Last wheel of a reducer that sits directly on a rail cart's driven axle. z is from the case's joint.
- Peak torque 3,590 N m, both ways, in an oil bath.
- Pinion: 14 teeth, module 4, 20°, profile shift +0.3, face z −59 to 15, on a shaft 164 mm away.
- Axle: 120 mm, with a 32 mm wide key standing 7 mm proud. A shoulder with a 3 mm fillet stops the gear at z 100, a collar at z −100.
- Two ball bearings 150 × 190 × 20, inner faces at z ±62, carry the case on this part. Lip seals for 150 mm run at z 83 to 95 on both sides.
- Room inside the case: 141 mm radius.
- Our lathe swings 300 mm.
- 60 a year.

Since the bearings and seals run on this part, I make gear and hollow shaft in one: 200 long, bored 120, with 150 journals at both ends. A separate sleeve would need another joint for the full torque.

The centre distance gives 2 × 164 / 4 − 14 = 68 teeth, shifted −0.3 to match the pinion. Over the tips that is 278, inside both case and lathe. The teeth are 70 wide, 2 short of the pinion's at each end, so a little end float costs no contact.

At peak the teeth carry 3,590 / 0.136 = 26 kN, and the contact pressure is about 1,350 MPa. Only a hard surface stands that, so it is 16MnCr5: turned, broached, hobbed, case-hardened and ground.

The keyway runs right through for the broach and leaves 7.6 of wall under the journals, or 5.7 at its corners. The bore's end at the shoulder is chamfered by 3 to clear the fillet.

CAD program (CadQuery, mm):

```python
"""Output gear."""

from math import acos, cos, hypot, pi, radians, sin, tan
import cadquery as cq

AXLE_D = 120
AXLE_FILLET = 3
RING_PRESS = 0.02
LOW = (4, 14, 68, 0.3)  # module, pinion, wheel, pinion's shift
BACKLASH = 0.04  # of the module, off each tooth
ROOM = 62
OUTPUT_BEARING = (150, 190, 20)
OUTPUT_HUB_D, OUTPUT_END, OUTPUT_TEETH = 160, 100, (-57, 13)
OUTPUT_KEY = (32, 18, 140, 11, 7.4)


def chamfered(points):
    """Points (r, z) of a turned section; a third number breaks that corner."""
    out = []
    for before, corner, after in zip([points[-1], *points], points, [*points[1:], points[0]]):
        for other in (before, after) if len(corner) > 2 else ():
            share = corner[2] / hypot(other[0] - corner[0], other[1] - corner[1])
            out.append((corner[0] + share * (other[0] - corner[0]), corner[1] + share * (other[1] - corner[1])))
        if len(corner) == 2:
            out.append(corner)
    return out


def keyway(body, key, d, z0, z1):
    """Broaches the keyway into the +x side of a hub."""
    slot = cq.Workplane("XY", origin=(0, 0, z0)).box(d / 2 + key[4], key[0], z1 - z0, centered=(False, True, False))
    return body.cut(slot)


def wheel_of(stage):
    return stage[0], stage[2], -stage[3]


def tip_radius(module, teeth, shift):
    return module * (teeth / 2 + 1 + shift)


def cut_teeth(blank, module, teeth, shift, z0, z1):
    """Hobs 20 degree involute teeth into a blank; a tooth stands on +x."""
    pressure = radians(20)
    base, tip = module * teeth / 2 * cos(pressure), tip_radius(module, teeth, shift)
    root = tip - 2.25 * module
    half_tooth = (pi / 2 + 2 * shift * tan(pressure) - BACKLASH) / teeth + tan(pressure) - pressure

    def flank(r, side):
        roll = acos(base / r)
        angle = pi / teeth - half_tooth + tan(roll) - roll
        return r * cos(angle), side * r * sin(angle)

    radii = [root + (tip + 0.3 * module - root) * (k / 4) ** 1.5 for k in range(5)]
    gap = (
        cq.Workplane("XY", origin=(0, 0, z0))
        .spline([flank(r, 1) for r in radii])
        .lineTo(*flank(radii[-1], -1))
        .spline([flank(r, -1) for r in radii[-2::-1]], includeCurrent=True)
        .threePointArc((root, 0), flank(root, 1))
        .close()
        .extrude(z1 - z0)
        .val()
    )
    gaps = cq.Workplane("XY").polarArray(0, 180 / teeth, 360, teeth).eachpoint(lambda loc: gap.moved(loc))
    return blank.cut(gaps)


def journal(bearing):
    return (bearing[0] + RING_PRESS) / 2


OUTPUT_TIP = tip_radius(*wheel_of(LOW))
OUTPUT_GEAR = [(AXLE_D / 2, -OUTPUT_END, 1), (journal(OUTPUT_BEARING), -OUTPUT_END, 2), (journal(OUTPUT_BEARING), -ROOM), (OUTPUT_HUB_D / 2, -ROOM),
               (OUTPUT_HUB_D / 2, OUTPUT_TEETH[0]), (OUTPUT_TIP, OUTPUT_TEETH[0], 1), (OUTPUT_TIP, OUTPUT_TEETH[1], 1), (OUTPUT_HUB_D / 2, OUTPUT_TEETH[1], 2),
               (OUTPUT_HUB_D / 2, ROOM), (journal(OUTPUT_BEARING), ROOM), (journal(OUTPUT_BEARING), OUTPUT_END, 2), (AXLE_D / 2, OUTPUT_END, AXLE_FILLET)]

gear = cq.Workplane("XZ").polyline(chamfered(OUTPUT_GEAR)).close().revolve(360, (0, 0, 0), (0, 1, 0))
gear = cut_teeth(gear, *wheel_of(LOW), *OUTPUT_TEETH)
gear = keyway(gear, OUTPUT_KEY, AXLE_D, -OUTPUT_END, OUTPUT_END)

result = gear
```
